A sliding carrier holds one roller of a switch's two-position detent and passes spring force to it; two per switch make 60,000 a year. It slides 1.4 mm in a greased channel 8 mm deep and at least 19.4 mm wide, closed by a steel plate. The roller is 7 mm in diameter and 5 mm wide, on a 2.5 mm pin 7.8 mm long, which lies across the channel's depth. Two coil springs, 9.5 mm in diameter and 9.6 mm between centres, push behind it with 355 N together at most; their ends are 5 mm behind the pin's axis. They lie in grooves in the channel's floor, which put their axes 0.9 mm nearer the floor than the channel's middle. A cam turns in front, as deep as the channel, and only the roller may touch it; its crown comes within 2.1 mm of the pin's axis when the roller is in its ON notch.

A folded channel gives the springs a flat back and the pin two supports, from one strip of 1.2 mm steel in a progressive die, zinc plated.

- It is 7.7 mm high and 19.2 mm wide, which leaves 0.3 and at least 0.2 mm to slide in. The width covers both springs.
- The cheeks stand 5.3 mm apart, for the 5 mm roller. Pin holes of 2.6 mm lie 5 mm from the back, well clear of the bends, so folding doesn't distort them.
- The springs push 0.9 mm off the middle, and the cheeks are 6.5 mm between centres, so the pin loads the cheek at the floor most, with 355 x (0.5 + 0.9 / 6.5) = 227 N on 2.5 x 1.2 mm, about 76 MPa.
- Round the pin each cheek ends in an eye of 6.4 mm diameter, 0.3 mm inside the roller's rim, so the cam meets only the roller. Beside the eye the cheeks stop 1.3 mm in front of the pin's axis, 0.8 mm short of the passing crown.
- The pin needs no riveting: the channel's floor and the plate keep it in.

CAD program (CadQuery, mm):

```python
"""Shoe. A steel channel: two springs bear on its back, and its cheeks carry the roller's pin."""

import cadquery as cq

PLAY = 0.3
FIT = 0.1
CAP_DEEP = 8
PIN_D = 2.5
SHOE_T, SHOE_R, SHOE_H, SHOE_L, SHOE_BACK, EYE_D = 1.2, 0.6, CAP_DEEP - PLAY, 6.3, 5, 6.4
COIL_D = 9.5
COIL_PITCH = COIL_D + FIT
SHOE_W = 2 * COIL_PITCH


def cheek_outline(start, pin):
    """A cheek of the shoe, from Z = start to the eye round the pin, as deep as the whole shoe."""
    return (
        cq.Workplane("XZ")
        .moveTo(0, start)
        .rect(SHOE_W, pin + SHOE_L - SHOE_BACK - start, centered=(True, False))
        .extrude(SHOE_H / 2, both=True)
        .moveTo(0, pin)
        .circle(EYE_D / 2)
        .extrude(SHOE_H / 2, both=True)
        .edges("|Y")
        .edges(">Z")
        .fillet(SHOE_R)
    )


# the space between the cheeks
channel = (
    cq.Workplane("XY", origin=(0, 0, SHOE_T))
    .box(SHOE_W, SHOE_H - 2 * SHOE_T, 2 * SHOE_L, centered=(True, True, False))
    .faces("<Z")
    .edges("|X")
    .fillet(SHOE_R)
)

pin_hole = (
    cq.Workplane("XZ")
    .moveTo(0, SHOE_BACK)
    .circle((PIN_D + FIT) / 2)
    .extrude(SHOE_H, both=True)
)

result = (
    cheek_outline(0, SHOE_BACK)
    .faces("<Z")
    .edges("|X")
    .fillet(SHOE_R + SHOE_T)
    .cut(channel)
    .cut(pin_hole)
)
```
